- Central body of a six-rotor drone: joins arms and legs, keeps rain off the electronics. 300 a year.
- Datum: where the arm axes meet; z up, tail +y.
- Arms: six 40 mm tubes, every 60° from +x, inner ends at radius 98. Each lifts 150 N at radius 838.
- Under each arm, two saddles with M4 screws 26 mm either side, at radius 107 and 150 (168 on the ±x arms).
- Over each arm, an M4 dog-point screw at radius 128 locates the tube. Its leads enter the middle through a 25 mm grommet on the arm's axis.
- Four leg flanges on z = -40, centred at (±120, ±75), each with M3 at ±12, ±19.
- Power board, 110 mm across flats: underside z = -6, screws on radius 40 at 30, 150, 210, 330°.
- Electronics deck: underside z = 31, M3 on radius 104 at ±60, ±120°.
- Canopy gasket on z = 28. Eight M3 canopy screws at z = 22, a pair 54 mm apart in each of the four walls between a ±x arm and the next.
- GNSS lead: 12 mm grommet at z = 5, in the wall between the 120° and 180° arms.
- Below: 13 mm lead grommets at (±18, 83), bracket's M3 at (±20, 122).
- Tail: 16 mm button, z = 12.
- Room: radius 200.

The arms decide this part. Full thrust levers a tube about its bed's outer end with 150 N x (838 - 158) mm = 102 N m, so the inner saddle, 51 mm further in, pulls with up to 2.0 kN.

I mould the hub in PA6-GF30, because one shot gives the tub, six half-round beds and all the bosses. Each bed is open below, so the tube is drawn up into it and the bed's square end stops it at radius 98. The load must not stay in the floor. A hexagonal well, 190 mm across inside, stands in the middle, and ribs at its six corners climb to 1 mm below its rim, so its whole height works. The well also houses the power board.

The outer walls are 3 mm thick with 1.5° of draft. Everything that can be is formed along the mould's opening direction. The holes through the side walls are drilled afterwards, which saves slides in a tool that makes only 300 parts a year.

The model, in build123d:

```python
"""Hub."""

from collections import namedtuple
from math import cos, radians, sin, sqrt, tan
from build123d import *

Bore = namedtuple("Bore", "at along d depth tapped", defaults=[False])
UP, DOWN = (0, 0, 1), (0, 0, -1)
BOTH = (1, -1)
QUARTERS = [(1, -1), (-1, -1), (1, 1), (-1, 1)]
M3_CLEAR, M4_CLEAR = 3.4, 4.5
SLIP = 0.1  # the drilled mouth round each tube has three times this play
CORE_DRAFT = 0.6


def polar(r, angle, z=0):
    return Vector(r * cos(radians(angle)), r * sin(radians(angle)), z)


def slope(angle):
    return tan(radians(angle))


ARM_Z = 555
ARM_ANGLES = [0, 60, 120, 180, 240, 300]
TUBE_D = 40
DOG_THREAD = 6
HUB_HALF_W, HUB_HALF_L, HUB_SLANT = 182, 157, 164
HUB_SIDE_Y, HUB_SHOULDER_X = 38, 131
HUB_TOP, HUB_BOTTOM = 28, -40
HUB_WALL, HUB_DRAFT, HUB_CORNER, HUB_CHAMFER = 3, 1.5, 14, 5
HUB_QUARTER = [(HUB_HALF_W, HUB_SIDE_Y),
               (HUB_SHOULDER_X, (HUB_SLANT - HUB_SHOULDER_X / 2) / sin(radians(60))),
               (2 * (HUB_SLANT - HUB_HALF_L * sin(radians(60))), HUB_HALF_L)]
ARM_FACES = [HUB_SLANT if a % 180 else HUB_HALF_W for a in ARM_ANGLES]
WELL_R, WELL_TOP, WELL_WALL = 95, 26, 1.7
SOCKET_R = 23.3
RIB, RIB_TOP, CROSS_RIB_Y = 1.4, -1, 132
GUSSET_T, GUSSET_TOP, GUSSET_FLAT, GUSSET_DRAFT = 1.1, WELL_TOP - 1, 7, 0.5  # the ribs at the well's six corners climb its whole wall
SIDE_GUSSET, END_GUSSET = (93, 165, 177), (105, CROSS_RIB_Y, 159)  # from the middle: start, foot of the slope, end
HUB_FILLET, HUB_COVE = HUB_WALL / 2, 2.5  # inside radii: where two walls meet, and where one wall bends
BAY_HALF_W, BAY_WALL, BAY_ROOF = 31.5, 2.4, 3.3  # the room under each socket
ROOT_SCREW_Y, ROOT_BOSS_D, ROOT_BOSS_Z = 26, 12, 13
ROOT_SADDLES = [Rot(0, 0, a) * Pos(r, 0, 0) for a, face in zip(ARM_ANGLES, ARM_FACES) for r in (WELL_R + 12, face - 14)]
ROOT_BOSSES = [(saddle * Pos(0, s * ROOT_SCREW_Y, 0)).position for saddle in ROOT_SADDLES for s in BOTH]
WELL_HOLE = 25
STUB_SCREW_R, STUB_BOSS_Z = 128, 27.5
STUB_BOSSES = [polar(STUB_SCREW_R, a, STUB_BOSS_Z) for a in ARM_ANGLES]
BOSS_D, BOSS_H = 7.5, 8.5
DECK_Z = 31
DECK_SCREWS = [polar(104, a) for a in (60, 120, 240, 300)]
POWER_BOARD_Z = -6
POWER_BOARD_SCREWS = [polar(40, a) for a in (30, 150, 210, 330)]
MAIN_GROMMETS = [(s * 18, 83) for s in BOTH]
MAIN_HOLE = 13
BRACKET_SCREWS = [(s * 20, 122) for s in BOTH]
BUTTON_Z = 12
BUTTON_D = 16
GNSS_GROMMET_Z, GNSS_HOLE = 5, 12
CANOPY_SCREW_Z, CANOPY_SCREW_PITCH = 22, 54
STUB_FROM = WELL_R + HUB_WALL
SKID_X = 300
CAP_D = 41
SKID_Z = CAP_D / 2
LEG_Y, LEG_LEAN = 75, 20
LEG_L = (ARM_Z + HUB_BOTTOM - SKID_Z) / cos(radians(LEG_LEAN))
LEG_TOP_X = SKID_X - LEG_L * sin(radians(LEG_LEAN))
FOOT_SCREWS = [(a * 12, b * 19) for a, b in QUARTERS]


def rod(at, along, d, length):
    return Solid.make_cylinder(d / 2, length, Plane(at, z_dir=along))


def taper(at, along, d, length, draft):
    """A round boss or core pin that narrows from d by its draft."""
    return Solid.make_cone(d / 2, d / 2 - length * slope(draft), length, Plane(at, z_dir=along))


def drill(bores):
    add([rod(b.at, b.along, b.d, b.depth) for b in bores], mode=Mode.SUBTRACT)


def creases(part):
    """The edges at which two faces meet at an angle."""
    normals = {}
    for face in part.faces():
        for edge in face.edges():
            normals.setdefault(edge, []).append(face.normal_at(edge @ 0.5))
    return ShapeList(edge for edge, pair in normals.items() if pair[0].get_angle(pair[-1]) > 10)


def hub_plan(inset, z):
    half = HUB_QUARTER + [(-x, y) for x, y in reversed(HUB_QUARTER)]
    with BuildSketch(Plane.XY.offset(z)) as plan:
        Polygon(*half, *[(-x, -y) for x, y in half], align=None)
        fillet(plan.vertices(), HUB_CORNER)
        if inset:
            offset(amount=-inset)
    return plan.sketch


def hub_body(inset):
    with BuildPart() as body:
        extrude(Plane(origin=(0, 0, HUB_TOP), x_dir=(1, 0, 0), z_dir=DOWN) * hub_plan(inset, 0), HUB_TOP - HUB_BOTTOM - inset, taper=HUB_DRAFT)
        chamfer(body.edges().group_by(Axis.Z)[0], HUB_CHAMFER - 0.6 * inset)
    return body.part


def wall_lean(z):
    return (HUB_TOP - z) * slope(HUB_DRAFT)


def shoulder_place(sx, sy):
    """On the rim in the middle of a wall between two arms: X out of the wall, Z up along it."""
    (x0, y0), (x1, y1) = HUB_QUARTER[:2]
    middle, out = (sx * (x0 + x1) / 2, sy * (y0 + y1) / 2, HUB_TOP), (sx * (y1 - y0), sy * (x0 - x1), 0)
    return Plane(middle, x_dir=out, z_dir=UP).location * Rot(0, HUB_DRAFT, 0)


def spot(place, *point):
    return (place * Pos(*point)).position


def way(place, *direction):
    return spot(place, *direction) - place.position


def bore_at(place, d, depth):
    return Bore(place.position, way(place, DOWN), d, depth)


OUT_X = Rot(0, 90, 0)
OUT_Y = Rot(-90, 0, 0)
CANOPY_SCREWS = [shoulder_place(*q) * Pos(0, s * CANOPY_SCREW_PITCH / 2, CANOPY_SCREW_Z - HUB_TOP) * OUT_X for q in QUARTERS for s in BOTH]
GNSS_GROMMET = shoulder_place(-1, 1) * Pos(0, 0, GNSS_GROMMET_Z - HUB_TOP) * OUT_X
BUTTON = Pos(0, HUB_HALF_L - wall_lean(BUTTON_Z), BUTTON_Z) * Rot(-HUB_DRAFT, 0, 0) * OUT_Y
FLOOR_INSERTS = [(sx * LEG_TOP_X + x, sy * LEG_Y + y) for sx, sy in QUARTERS for x, y in FOOT_SCREWS] + BRACKET_SCREWS
HUB_SOCKETS = [bore for a, face in zip(ARM_ANGLES, ARM_FACES) for bore in (
    Bore(polar(face, a), polar(-1, a), TUBE_D + 3 * SLIP, 2 * HUB_WALL), Bore(polar(STUB_FROM, a), polar(-1, a), WELL_HOLE, HUB_WALL + 1))]
HUB_HOLES = [*[Bore(p, DOWN, 4.2, 11) for p in STUB_BOSSES],
             *[bore_at(place, M3_CLEAR, HUB_WALL + 1) for place in CANOPY_SCREWS],
             bore_at(GNSS_GROMMET, GNSS_HOLE, HUB_WALL + 1), bore_at(BUTTON, BUTTON_D, HUB_WALL + 1)]


def socket_bay(face):
    """The coring under one arm: a bay for the saddles, and over it the half-round bed of the stub, whose square end is the stub's stop."""
    start, length = STUB_FROM - 0.65, face - STUB_FROM - 3.2
    with BuildSketch(Plane.XY.offset(HUB_BOTTOM)) as mouth:
        with Locations((start, 0)):
            RectangleRounded(length, 2 * (BAY_HALF_W - HUB_BOTTOM * slope(CORE_DRAFT)), 3, align=(Align.MIN, Align.CENTER))
    with BuildPart() as bed:
        extrude(mouth.sketch, TUBE_D / 2 + 1 - HUB_BOTTOM, taper=CORE_DRAFT)
        with BuildSketch(Plane.YZ):
            Circle(TUBE_D / 2)
            Trapezoid(TUBE_D + 2 * HUB_WALL * slope(HUB_DRAFT), HUB_WALL, 90 - HUB_DRAFT, align=(Align.CENTER, Align.MAX))
        extrude(amount=face, mode=Mode.INTERSECT)
    with BuildPart() as bay:
        extrude(mouth.sketch, -HUB_BOTTOM, taper=CORE_DRAFT)
        fillet(bay.edges().group_by(Axis.Z)[-1], HUB_FILLET)
        add(bed.part)
    return bay.part


def hub_gusset(start, foot, end):
    """A rib along X that slopes up to the well's rim."""
    height = GUSSET_TOP - HUB_BOTTOM
    with BuildPart() as gusset:
        with BuildSketch(Plane.YZ.offset(start)):
            with Locations((0, HUB_BOTTOM)):
                Trapezoid(GUSSET_T + 2 * height * slope(GUSSET_DRAFT), height, 90 - GUSSET_DRAFT, align=(Align.CENTER, Align.MIN))
        extrude(amount=end - start)
        with BuildSketch(Plane.XZ):
            Polygon((start + GUSSET_FLAT, GUSSET_TOP), (foot, RIB_TOP), (end, RIB_TOP), (end, GUSSET_TOP), align=None)
        extrude(amount=HUB_WALL, both=True, mode=Mode.SUBTRACT)
    return gusset.part


def hub_ribs():
    """The rib grid, with a gusset at each corner of the well."""
    root = RIB - 2 * HUB_BOTTOM * slope(CORE_DRAFT)
    near, far = sorted({LEG_TOP_X + x for x, _ in FOOT_SCREWS})
    inner, outer = sorted({LEG_Y + y for _, y in FOOT_SCREWS})
    ribs = [(0, s * CROSS_RIB_Y, 106, root) for s in BOTH]
    for sx, sy in QUARTERS:
        ribs += [*[(sx * x, sy * (outer + 21) / 2, root, outer - 21) for x in (near, far)], (sx * 115, sy * outer, 74, root)]
    with BuildPart() as grid:
        for x, y, w, h in ribs:
            with BuildSketch(Plane.XY.offset(HUB_BOTTOM)):
                with Locations((x, y)):
                    Rectangle(w, h)
            extrude(amount=RIB_TOP - HUB_BOTTOM, taper=CORE_DRAFT)
        add([Rot(0, 0, a) * Pos(0, s * inner, 0) * hub_gusset(*SIDE_GUSSET) for a in (0, 180) for s in BOTH])
        add([Rot(0, 0, a) * hub_gusset(*END_GUSSET) for a in (90, 270)])
    return grid.part


def socket_section():
    """The outside of one socket: two flanks, their shoulders and the vault over the stub."""
    side = BAY_HALF_W + BAY_WALL
    flank = [(sqrt(SOCKET_R ** 2 - BAY_ROOF ** 2), BAY_ROOF), (side, BAY_ROOF), (side + (BAY_ROOF - HUB_BOTTOM) * slope(CORE_DRAFT), HUB_BOTTOM)]
    with BuildSketch() as section:
        with BuildLine():
            Polyline(*[(-y, z) for y, z in flank], *flank[::-1])
            ThreePointArc(flank[0], (0, SOCKET_R), (-flank[0][0], BAY_ROOF))
        make_face()
        for (y, z), radius in zip(flank, (HUB_COVE, HUB_FILLET + BAY_WALL)):
            fillet([section.vertices().sort_by_distance((s * y, z))[0] for s in BOTH], radius)
    return section.sketch


def well_prism(wall, bottom, angle):
    """All that lies within the well's inside (wall 0) or its outside."""
    with BuildPart() as prism:
        with BuildSketch(Plane.XY.offset(bottom)) as plan:
            RegularPolygon(WELL_R + wall, 6, major_radius=False, rotation=30)
            fillet(plan.vertices(), HUB_COVE + wall)
        extrude(amount=HUB_TOP - bottom)
        draft(prism.faces().filter_by(Axis.Z, reverse=True), Plane.XY.offset(WELL_TOP), angle)
    return prism.part


def hub_hollow():
    """The tub's room: the moat round the well and the six sockets, and the well itself, with rounded corners."""
    with BuildPart() as moat:
        add(hub_body(HUB_WALL))
        fillet(creases(moat.part).filter_by_position(Axis.Z, HUB_BOTTOM, WELL_TOP), HUB_COVE)
        add(well_prism(WELL_WALL, HUB_BOTTOM, CORE_DRAFT), mode=Mode.SUBTRACT)
        for a, face in zip(ARM_ANGLES, ARM_FACES):
            start = Plane(polar(WELL_R, a), x_dir=polar(1, a + 90), z_dir=polar(1, a))
            extrude(start * socket_section(), face - WELL_R, dir=start.z_dir, mode=Mode.SUBTRACT)
        fillet(creases(moat.part).filter_by_position(Axis.Z, HUB_BOTTOM, WELL_TOP), HUB_FILLET)
        add(hub_ribs(), mode=Mode.SUBTRACT)
    with BuildPart() as well:
        add(well_prism(0, HUB_BOTTOM + HUB_WALL, -CORE_DRAFT))
        fillet(well.edges().group_by(Axis.Z)[0], HUB_FILLET)
    return [moat.part, well.part, rod((0, 0, WELL_TOP), UP, 2.5 * WELL_R, HUB_TOP - WELL_TOP)]


sized = True

floor = HUB_BOTTOM + HUB_WALL
with BuildPart() as hub:
    # The tub, with the well, six sockets and the ribs between them
    add(hub_body(0))
    add(hub_hollow(), mode=Mode.SUBTRACT)
    # Bosses and the towers of the distribution board
    add([taper((p.X, p.Y, 0), UP, 10.5, STUB_BOSS_Z, 1) for p in STUB_BOSSES])
    add([taper(p, UP, ROOT_BOSS_D + 0.4, ROOT_BOSS_Z, 1) for p in ROOT_BOSSES])
    add([taper(p, UP, BOSS_D + 1.2, DECK_Z, 1) for p in DECK_SCREWS])
    add([taper((x, y, floor - 1), UP, BOSS_D + 0.3, BOSS_H - HUB_WALL + 1, 1) for x, y in FLOOR_INSERTS])
    add([taper(p + (0, 0, floor - 1), UP, 9.2, POWER_BOARD_Z - floor + 1, 2) for p in POWER_BOARD_SCREWS])
    # Coring
    add([Rot(0, 0, a) * socket_bay(face) for a, face in zip(ARM_ANGLES, ARM_FACES)], mode=Mode.SUBTRACT)
    add([taper(p + (0, 0, HUB_BOTTOM), UP, 5, 22, 2) for p in POWER_BOARD_SCREWS], mode=Mode.SUBTRACT)
    add([taper(p, UP, M4_CLEAR + 0.2, ROOT_BOSS_Z, 1) for p in ROOT_BOSSES], mode=Mode.SUBTRACT)
    drill([*[Bore((x, y, HUB_BOTTOM), UP, 4, 6.7) for x, y in FLOOR_INSERTS],
           *[Bore(p + (0, 0, DECK_Z), DOWN, 4, 7.5) for p in DECK_SCREWS],
           *[Bore(p, DOWN, 5, DOG_THREAD + 0.2) for p in STUB_BOSSES],
           *[Bore(p + (0, 0, POWER_BOARD_Z), DOWN, 2.3, 9.5) for p in POWER_BOARD_SCREWS],
           *[Bore((x, y, HUB_BOTTOM), UP, MAIN_HOLE, HUB_WALL) for x, y in MAIN_GROMMETS]])
    if sized:
        drill(HUB_SOCKETS)
        drill(HUB_HOLES)

result = hub.part
```
